The latch lever of a pair of shears has two rest positions, and this part holds it in each. Origin: the lever's pivot; x forward along the handle, y toward the handle, z to the front from mid-handle. Sizes in mm.

- Seat: the floor of a groove 6 wide, at y = 11.5, open toward the lever, from x = 54 back to x = 12.
- Two 2 mm pins with heads 3.7 across enter the floor at x = 49.4 and 44.9.
- The lever is 2 thick, from z = −1.85 to 0.15. Its heel bears at y = 7 when latched, lifts the part by 1.1 in passing, and bears at y = 4 when parked.
- A lug fills the space in front of z = 0.3 from x = 11.5 backward.
- About 13 N is wanted on the latched heel.
- It gets wet and sappy. 10,000 a year.

A leaf of 0.8 mm spring steel strip fits the shallow groove and bends in the direction the heel moves. Its root is 5.5 mm wide in the 6 mm groove. Two 2.1 mm holes, 4.5 mm apart, take the pins and stop it turning.

From the root the leaf has to come down from the groove floor to the heel. A 17° bend after 17.5 mm starts the slope, and a bend of 5.5° back, 27 mm further on, lays the end nearly flat on the heel. Both bends have a 4 mm inside radius, five thicknesses, so the hard strip doesn't crack, and both are clear of the holes.

That is the leaf's free shape, and the model draws it so. With the lever latched, a first bend of 7° would just reach the heel. A leaf bent to that would barely touch the latched heel, with next to none of the 13 N, and would stand about 3 mm clear of the parked one. So the first bend has 10° more. Over the 38 mm from there to the heel that gives 6.6 mm of spring, and at about 2 N/mm the leaf presses with 13 N.

The lug blocks the front half of the width. So between 32 and 39 mm from the root the leaf narrows to a tongue 2.75 mm wide, which lies behind z = 0 and still covers most of the lever's thickness. The lug starts 40.4 mm from the root, and the leaf reaches about half a millimetre further back when the heel presses it.

The blank is stamped with corners rounded to 0.8 mm, then bent, tumbled and blackened.

The model, in CadQuery:

```python
"""Latch spring, drawn free; latched, the heel presses it 6.6 mm toward the groove.

The origin is the middle of the root's end, at x = 51.9, y = 11.1 from the lever's pivot.
Here x runs back along the handle and y toward the lever, both opposite to the brief; z is the same.
"""

import math

import cadquery as cq

LEAF_T, LEAF_RUNS, LEAF_BENDS = 0.8, (17.5, 27, 13.3), (17, -5.5)
LEAF_W, LEAF_R = 5.5, 4
LEAF_NOTCH = (32, 39)  # from the root: it narrows to half, to pass behind the lug
PIN_AT = (2.5, 7)
LEAF_HOLE = 2.1


def bent_strip(runs, bends, radius, thickness):
    """A strip seen on edge: straight runs with bends between them, its centre line leaving the origin along +x."""
    # ends of the runs on the centre line, each with its heading
    stations = [(0, 0, 0), (runs[0], 0, 0)]
    for bend, run in zip(bends, runs[1:]):
        x, y, start = stations[-1]
        end = start + math.radians(bend)
        r = math.copysign(radius + thickness / 2, bend)
        x += r * (math.sin(end) - math.sin(start))
        y += r * (math.cos(start) - math.cos(end))
        stations += [(x, y, end), (x + run * math.cos(end), y + run * math.sin(end), end)]

    half = thickness / 2
    left = [(x - half * math.sin(a), y + half * math.cos(a)) for x, y, a in stations]
    right = [(x + half * math.sin(a), y - half * math.cos(a)) for x, y, a in stations]

    strip = cq.Workplane("XY").moveTo(*left[0])
    for edge in (right, left[::-1]):
        strip = strip.lineTo(*edge[0]).lineTo(*edge[1])
        for arc_end, run_end in zip(edge[2::2], edge[3::2]):
            strip = strip.tangentArcPoint(arc_end, relative=False).lineTo(*run_end)
    return strip.close()


def leaf_outline(length):
    """The leaf's corners: a wide root and a narrow tongue."""
    edge = LEAF_W / 2
    return [(0, -edge), (length, -edge), (length, 0), (LEAF_NOTCH[1], 0), (LEAF_NOTCH[0], edge), (0, edge)]


side = bent_strip(LEAF_RUNS, LEAF_BENDS, LEAF_R, LEAF_T)
leaf = side.extrude(LEAF_W, both=True)

corners = leaf_outline(leaf.val().BoundingBox().xmax)
blank = (
    cq.Sketch()
    .polygon(corners + corners[:1])
    .vertices()
    .fillet(LEAF_T)
    .reset()
    .push([(at, 0) for at in PIN_AT])
    .circle(LEAF_HOLE / 2, mode="s")
    .reset()
)
# the blank is extruded far enough to take in the whole rise of the free leaf
leaf = leaf.intersect(cq.Workplane("XZ").placeSketch(blank).extrude(sum(LEAF_RUNS), both=True))

result = leaf
```
